- Job: hold a spin column in a centrifuge and catch its waste. The user must see the level.
- Rotor: hole 11.0 mm, supporting the tube at its top edge. Body 10.5 to 10.8 mm in diameter, length 39 to 40.6 mm, round end. Rack pitch 13.5 mm.
- Column, measured down from the tube's mouth: a flat 10.5 mm shoulder rests on the mouth. The barrel is 8.8 mm there and 8.45 mm at 19.8 mm. A 4.4 mm spout ends at 24.7 mm. It must drop in and lift out freely, with air escaping past it through four grooves across its shoulder, 0.5 mm wide and 0.3 mm deep.
- Waste: 600 µL, clear of the spout with the surface at 45°.
- Load at 14,000 g: 200 N from the column on the mouth; 325 N in all on the rotor.
- Water, salt buffers, ethanol; 4 to 40 °C.
- 2,000,000 a year, as cheap as possible.

The waste volume and the 11.0 mm hole squeeze the wall from both sides. I take a 10.8 mm body with a 9.2 mm bore, narrowing to 9.1, which leaves an even wall of 0.75 to 0.8 mm. At 45° the waste then reaches the spout only above 660 µL.

Clear medical PP stands the liquids and shows the level. It is injection moulded, gated at the dome and stripped off its core. Half a degree of draft in the bore would cut the waste room to about 600 µL, so I use 0.1° there and 0.2° outside, with draw-polished steel.

A rim 12.8 mm wide and 1.8 mm thick carries the set and stays under the rack pitch. Its flat outside the hole is 22 mm², so 325 N gives 15 MPa. The root radius is only 0.1 mm, to clear the hole's edge. The bore leaves 0.4 mm of play on the barrel's diameter, and a small chamfer leads it in.

CAD program (CadQuery, mm):

```python
"""Collection tube. Z runs up from the outside of the round end; the mouth is at TUBE_L."""

import math

import cadquery as cq

TUBE_L, TUBE_D, NECK_H, DOME_D = 39.4, 10.8, 1.6, 10.6
RIM_D, RIM_H, RIM_R, RIM_ROOT_R = 12.8, 1.8, 0.3, 0.1
TUBE_BORE, DOME_BORE = 9.2, 9.1  # 600 uL of waste stays clear of the spout in a 45 degree rotor
LEAD_IN = 0.5
TUBE_LEAD_W = 0.1

dome, hollow, bore = DOME_D / 2, DOME_BORE / 2, TUBE_BORE / 2
rim_z, floor = TUBE_L - RIM_H, dome - hollow
s45 = math.sqrt(0.5)

result = (
    cq.Workplane("XZ")
    .moveTo(0, 0)
    .threePointArc((dome * s45, dome - dome * s45), (dome, dome))
    .lineTo(TUBE_D / 2, rim_z - NECK_H)
    .lineTo(TUBE_D / 2, rim_z - RIM_ROOT_R)
    .tangentArcPoint((RIM_ROOT_R, RIM_ROOT_R))
    .lineTo(RIM_D / 2 - RIM_R, rim_z)
    .tangentArcPoint((RIM_R, RIM_R))
    .lineTo(RIM_D / 2, TUBE_L - RIM_R)
    .tangentArcPoint((-RIM_R, RIM_R))
    .lineTo(bore + TUBE_LEAD_W, TUBE_L)
    .lineTo(bore, TUBE_L - LEAD_IN)
    .lineTo(hollow, dome)
    .threePointArc((hollow * s45, dome - hollow * s45), (0, floor))
    .close()
    .revolve(360, (0, 0), (0, 1))
)
```
